- Protects the circuit board that reads a robot's six angle sensors. It rides on the turning column.
- Surroundings: print hall, paper dust, up to 45 °C, motor cables close by; the signals need screening.
- Datum: centre of the foot, z up.
- Shelf below: four M6 threads at x = ±42, y = ±50.
- Board: 128 x 76 x 1.6 mm, its centre at y = 4, on four M3 screws at x = ±58, y = -16 and 36. Seven plugs along x at 18 mm pitch.
- Seven cables of 4 to 7 mm leave towards -y, each through its own M12 x 1.5 gland in line with its plug.
- Two M20 x 1.5 pressure-equalising plugs face +y.
- A flat lid with a foam seal closes the top.
- Quantity: 300 a year.

Screening and threaded cable entries both call for solid metal walls. A folded sheet box would need sealed corners and nuts for nine fittings. A sand-cast A356 box has neither, and 300 a year doesn't justify a die.

The box is 160 x 156 mm at the rim and 88 high, with 5 mm walls, a 6 mm floor and draft of about 1.1° so that it leaves the sand. Pads thicken the two sides where glands and plugs are tapped. The glands sit at the plugs' 18 mm pitch, 21 mm above the foot, so each cable runs straight to its place.

Four posts rise from the floor and hold the board at z = 16. They are tapped M3. Pillars in the corners take the lid's M4 screws outside the board's outline.

The foot's screws go down through the floor from inside, so the lid covers them too. The faces that seal are machined after casting.

The model, in CadQuery:

```python
"""Converter box."""

import math
import cadquery as cq


def grid(xs, ys):
    return [(x, y) for x in xs for y in ys]


PITCH = {3: 0.5, 4: 0.7}
DRILL_POINT = 140
TAP_RUN_OUT = 3
SHELF_HOLES = grid((-380, -296), (-170, -70))
RDC_AT, RDC_HALF, RDC_H, RDC_WALL, RDC_FLOOR = (-338, -120), (80, 78), 88, 5, 6
RDC_FEET = [(x - RDC_AT[0], y - RDC_AT[1]) for x, y in SHELF_HOLES]
RDC_LID_HOLES = grid((-71, 71), (-69, 69))
BOARD_Y = 4
BOARD_UP = 16
BOARD_POSTS = grid((-58, 58), (BOARD_Y - 20, BOARD_Y + 32))
BOARD_PLUGS = [18 * k for k in range(-3, 4)]  # six resolvers, then supply and data
RDC_GLANDS = [(x, 21) for x in BOARD_PLUGS]
RDC_VENTS = [(-48, 50), (-2, 50)]


def tapped(points, z, d, depth):
    """Tools for tapped holes down from a height. A blind hole ends in the drill's point."""
    r = (d - PITCH[d]) / 2
    end = depth + TAP_RUN_OUT * PITCH[d]
    point = r / math.tan(math.radians(DRILL_POINT / 2))
    tool = (
        cq.Workplane("XZ")
        .polyline([(0, 0), (d / 2, 0), (d / 2, -depth), (r, -depth), (r, -end), (0, -end - point)])
        .close()
        .revolve(360, (0, 0), (0, 1))
        .val()
    )
    return cq.Workplane(origin=(0, 0, z)).pushPoints(points).eachpoint(lambda loc: tool.moved(loc), True)


def rdc_plan(inset, z):
    x, y = (half - inset - (RDC_H - z) * 0.02 for half in RDC_HALF)
    return cq.Sketch().rect(2 * x, 2 * y).vertices().fillet(8).moved(cq.Location((0, 0, z)))


def rdc_body():
    pads = (
        cq.Workplane("XZ")
        .polyline([(-66, 8), (66, 8), (67.5, RDC_H), (-67.5, RDC_H)])
        .close()
        .extrude(RDC_HALF[1] + 3, both=True)
    )
    return cq.Workplane().placeSketch(rdc_plan(0, 0), rdc_plan(0, RDC_H)).loft(ruled=True).union(pads)


def rdc_room():
    room = (
        cq.Workplane()
        .placeSketch(rdc_plan(RDC_WALL, RDC_FLOOR), rdc_plan(RDC_WALL, RDC_H + 20))
        .loft(ruled=True)
    )
    corner = cq.Sketch().rect(18, 18).vertices().fillet(6)
    for x, y in RDC_LID_HOLES:
        room = room.cut(cq.Workplane(origin=(x, y, 0)).placeSketch(corner).extrude(RDC_H + 21, taper=1.2))
    posts = (
        cq.Workplane()
        .pushPoints(BOARD_POSTS)
        .circle(4.5 + BOARD_UP * 0.02)
        .extrude(BOARD_UP, taper=math.degrees(math.atan(0.02)))
    )
    return room.cut(posts)


box = rdc_body().cut(rdc_room())
box = box.cut(cq.Workplane().pushPoints(RDC_FEET).circle(6.6 / 2).extrude(RDC_FLOOR))
box = box.cut(tapped(RDC_LID_HOLES, RDC_H, 4, 10))
box = box.cut(tapped(BOARD_POSTS, BOARD_UP, 3, 7.5))
box = box.cut(
    cq.Workplane("XZ", origin=(0, -RDC_HALF[1] - 3, 0)).pushPoints(RDC_GLANDS).circle(12 / 2).extrude(-10)
)
box = box.cut(
    cq.Workplane("XZ", origin=(0, RDC_HALF[1] + 3, 0)).pushPoints(RDC_VENTS).circle(20 / 2).extrude(10)
)

result = box
```
